This carrier spins on the tail of an air motor's rotor at up to 16,000 rpm and holds the parts of a speed governor. Zero is the rotor's shoulder, positive backward.

- Rotor tail: M6 left-hand, 7 long; each start tightens it.
- Bearing shield: 13 mm bore, up to 0.8; its plate ends at 1.0.
- Surrounding chamber: 36 mm diameter.
- Valve: slides 1.5 back from rest. Its 7 mm bore spans 17.5 to 22; its skirt, 9 to 15 mm diameter, reaches forward to 14.75.
- Two weights, 4 thick, swing on 2.5 × 12 pins at 15.5, each 11.5 off the axis. Their fingers reach in to 4.8 from the axis and down to 12.75. Each pulls outward with 57 N.
- Speed screw: M4 × 20 on the axis, its head's seat at 36.2, holding a spring of 56 to 75 N.
- 300 a year.

Balance comes first at 16,000 rpm, so the shape is symmetrical and starts as a turned piece. Free-cutting steel suits the two threads and is strong enough: each weight's 57 N is shared by two ears.

The 30 mm body is milled to 12 mm across flats. That matches the pins' length, removes needless spinning mass and gives a spanner its grip. Two 4.2 mm slots take the weights and leave ears 3.9 thick. Their floor at 12 clears the fingers by 0.75. A ring-shaped recess gives the valve's skirt 0.3 mm of room.

An 11.5 mm nose passes through the shield to the rotor's shoulder, and the body widens only at 2.0. Behind, a 6.96 mm stem guides the valve. It ends at 24, and the valve's bore reaches 23.5 at full stroke, so it never runs off. The threads enter from opposite ends, with about 1 mm of metal left between their drill points.

The model, in CadQuery:

```python
"""Governor body."""

import math
import cadquery as cq

COARSE = {3: 0.5, 4: 0.7, 5: 0.8, 6: 1, 8: 1.25}
SLIP = 0.04  # a shaft under the bore that it slides into
PIN_PRESS = 0.02  # a reamed hole under its m6 dowel
TAIL_THREAD = 6
TAIL_L = 7
GOV_NOSE_D, GOV_NOSE_L, GOV_D, GOV_TOP, GOV_FLATS, GOV_STEM_D, GOV_L = 11.5, 2, 30, 17.5, 12, 7, 24
GOV_SLOT_W, GOV_SLOT_FLOOR, GOV_SLOT_END, GOV_CORNER = 4.2, 12, 3.6, 1.3
GOV_PIVOT_R, GOV_PIVOT_Z, GOV_PIN_D = 11.5, 15.5, 2.5
GOV_VALVE_D = 15
GOV_LIFT = 1.5
GOV_SKIRT, GOV_SKIRT_BORE, GOV_SKIRT_PLAY = GOV_TOP - GOV_PIVOT_Z + GOV_LIFT / 2, 9, 0.3  # at half lift the fingers touch it level with their pins, and hardly rub
GOV_SCREW = 4
GOV_TAP = 9.5


def revolved(points):
    """A round piece about z from half its section, as (radius, z)."""
    return cq.Workplane("XZ").polyline(points).close().revolve(360, (0, 0, 0), (0, 1, 0))


def drill_point(d, point=140):
    return d / 2 / math.tan(math.radians(point / 2))


def tapped(d, length, plane):
    """A blind coarse thread, drilled two pitches deeper."""
    drill = d - COARSE[d]
    depth = length + 2 * COARSE[d]
    hole = revolved([
        (0, 0),
        (0, -depth - drill_point(drill)),
        (drill / 2, -depth),
        (drill / 2, -length),
        (d / 2, -length),
        (d / 2, 0),
    ])
    return cq.Workplane(obj=hole.val().moved(plane.location))


def governor_slots():
    slot = (
        cq.Workplane("XY")
        .box(GOV_D / 2, GOV_SLOT_W, GOV_TOP - GOV_SLOT_FLOOR, centered=(False, True, False))
        .edges("|Z")
        .fillet(GOV_CORNER)
        .translate((GOV_SLOT_END, 0, GOV_SLOT_FLOOR))
    )
    return slot.mirror("YZ", union=True)


def skirt_room():
    return (
        cq.Workplane("XY", origin=(0, 0, GOV_TOP))
        .circle(GOV_VALVE_D / 2 + GOV_SKIRT_PLAY)
        .circle(GOV_SKIRT_BORE / 2 - GOV_SKIRT_PLAY)
        .extrude(-GOV_SKIRT - GOV_SKIRT_PLAY)
    )


nose_r, body_r, stem_r = GOV_NOSE_D / 2, GOV_D / 2, (GOV_STEM_D - SLIP) / 2

body = revolved([
    (0, 0),
    (nose_r - 0.3, 0),
    (nose_r, 0.3),
    (nose_r, GOV_NOSE_L),
    (body_r - 0.4, GOV_NOSE_L),
    (body_r, GOV_NOSE_L + 0.4),
    (body_r, GOV_TOP - 0.3),
    (body_r - 0.3, GOV_TOP),
    (stem_r, GOV_TOP),
    (stem_r, GOV_L - 0.3),
    (stem_r - 0.3, GOV_L),
    (0, GOV_L),
])

pins = (
    cq.Workplane("XZ")
    .pushPoints([(GOV_PIVOT_R, GOV_PIVOT_Z), (-GOV_PIVOT_R, GOV_PIVOT_Z)])
    .circle((GOV_PIN_D - PIN_PRESS) / 2)
    .extrude(GOV_D / 2, both=True)
)

result = (
    body.intersect(cq.Workplane("XY").box(2 * GOV_D, GOV_FLATS, 2 * GOV_D))
    .cut(governor_slots())
    .cut(skirt_room())
    .cut(pins)
    .cut(tapped(TAIL_THREAD, TAIL_L + 1.5, cq.Plane((0, 0, 0), (1, 0, 0), (0, 0, -1))))
    .cut(tapped(GOV_SCREW, GOV_TAP, cq.Plane((0, 0, GOV_L), (1, 0, 0), (0, 0, 1))))
)
```
